A round metal rail along each end of a cargo case's lid gives hands a hold to steady the case. This part carries one end of a rail.

Datum: centre of the part's footprint on the lid; x along the rail, towards the lid's corner; z away from the lid.

- It stands on a flat, sloping strip of 1.5 mm sheet, 46 mm wide across y.
- The lid has 4.1 mm holes at (0, ±16) for blind rivets with 12 mm heads.
- Rail: 10 mm across, axis at z = 20; it arrives from -x, is glued in, and must not slide through.
- Pull by hand: 90 N in any direction.
- Rain, sun and knocks, -20 to 43 °C.
- 120 a year.

At 120 a year a mould is hard to justify, so the post is printed in PA12, which takes knocks well. One shape serves all four places, because it is symmetrical across the rail.

The foot is 16 x 45 mm and 2.5 mm thick, and just fits the 46 mm strip. The upright is 18 mm wide, so a 12 mm rivet head at 16 mm from the middle clears it by 1 mm and still lies wholly on the foot.

On top, the upright ends in an 18 mm round about the rail's axis, with 3.9 mm of wall. The rail's socket is 10.2 mm wide, which leaves 0.1 mm of glue all round. It is 12 mm deep in 16, and the closed end stops the rail.

The foot is the weak place. A pull of 90 N straight off the lid puts 45 N on each rivet, 7 mm from the upright, and bends the 2.5 mm foot to 19 MPa, under half of what PA12 bears. A pull across the rail, 20 mm up, is worse: the upright tips over its edge, 25 mm from the far rivet, which then takes 72 N, and the foot sees 30 MPa, or 33 MPa if the pull also slants off the lid. That is some 70% of the 46 MPa or so that PA12 bears at room temperature, but at the 70 °C or so that a dark post can reach in the sun it bears only about half of that. A pull along the rail is the worst for a post that bears it alone: the post tips over its foot's edge, only 8 mm from the rivets, which then take 112 N each, and the foot sees 47 MPa. The post at the rail's other end eases this pull, but cannot be counted on for one across the rail close to this end.

So the foot as drawn is too thin. It must be 4 mm thick, with rivets for 5.5 mm of grip; that brings the 33 MPa down to 13 MPa, and the 47 MPa to 18 MPa. Pulls across and along the rail are to be tested, on a post as warm as the sun makes it.

The model, in build123d:

```python
"""Rail post."""

import math
from functools import cache
from build123d import *

BOND = 0.2  # bonded sockets are this much wider than their tubes
RIVET_HOLE = 4.1
RAIL_D = 10
RAIL_OUT = 20
RAIL_POST_W, RAIL_POST_R, RAIL_SOCKET, RAIL_RIVET = 16, 9, 12, 16
GUARD_T = 2.5
DOWN, UP = (Align.CENTER, Align.CENTER, Align.MAX), (Align.CENTER, Align.CENTER, Align.MIN)
MIDDLE = ((0, 0),)


def pair(x, y=0):
    return [(x, y), (-x, y)]


def swapped(spots):
    return [(y, x) for x, y in spots]


def polar(r, angle):
    return r * math.cos(math.radians(angle)), r * math.sin(math.radians(angle))


def level(z):
    return Plane.XY.offset(z)


def facing(angle, distance):
    """An upright face that looks along angle: its x runs level, its y up."""
    return Plane((*polar(distance, angle), 0), x_dir=(*polar(1, angle + 90), 0), z_dir=(*polar(1, angle), 0))


def holes(d, depth, on, spots=MIDDLE):
    """Holes that go into the face on."""
    with Locations(on), Locations(*spots):
        Cylinder(d / 2, depth, align=DOWN, mode=Mode.SUBTRACT)


def bosses(d, height, on, spots=MIDDLE):
    with Locations(on), Locations(*spots):
        Cylinder(d / 2, height, align=UP)


def block(x0, x1, y0, y1, z0, z1, mode=Mode.ADD):
    with Locations(((x0 + x1) / 2, (y0 + y1) / 2, (z0 + z1) / 2)):
        Box(abs(x1 - x0), abs(y1 - y0), abs(z1 - z0), mode=mode)


@cache
def make_rail_post():
    """Stands on z = 0; the rail goes in from -x."""
    with BuildPart() as part:
        with BuildSketch():
            RectangleRounded(RAIL_POST_W, 2 * RAIL_RIVET + 13, 3)
        extrude(amount=GUARD_T)
        block(-RAIL_POST_W / 2, RAIL_POST_W / 2, -RAIL_POST_R, RAIL_POST_R, 0, RAIL_OUT)
        bosses(2 * RAIL_POST_R, RAIL_POST_W, facing(0, -RAIL_POST_W / 2), [(0, RAIL_OUT)])
        holes(RAIL_D + BOND, RAIL_SOCKET, facing(180, RAIL_POST_W / 2), [(0, RAIL_OUT)])
        holes(RIVET_HOLE, GUARD_T, level(GUARD_T), swapped(pair(RAIL_RIVET)))
    return part.part


result = make_rail_post()
```
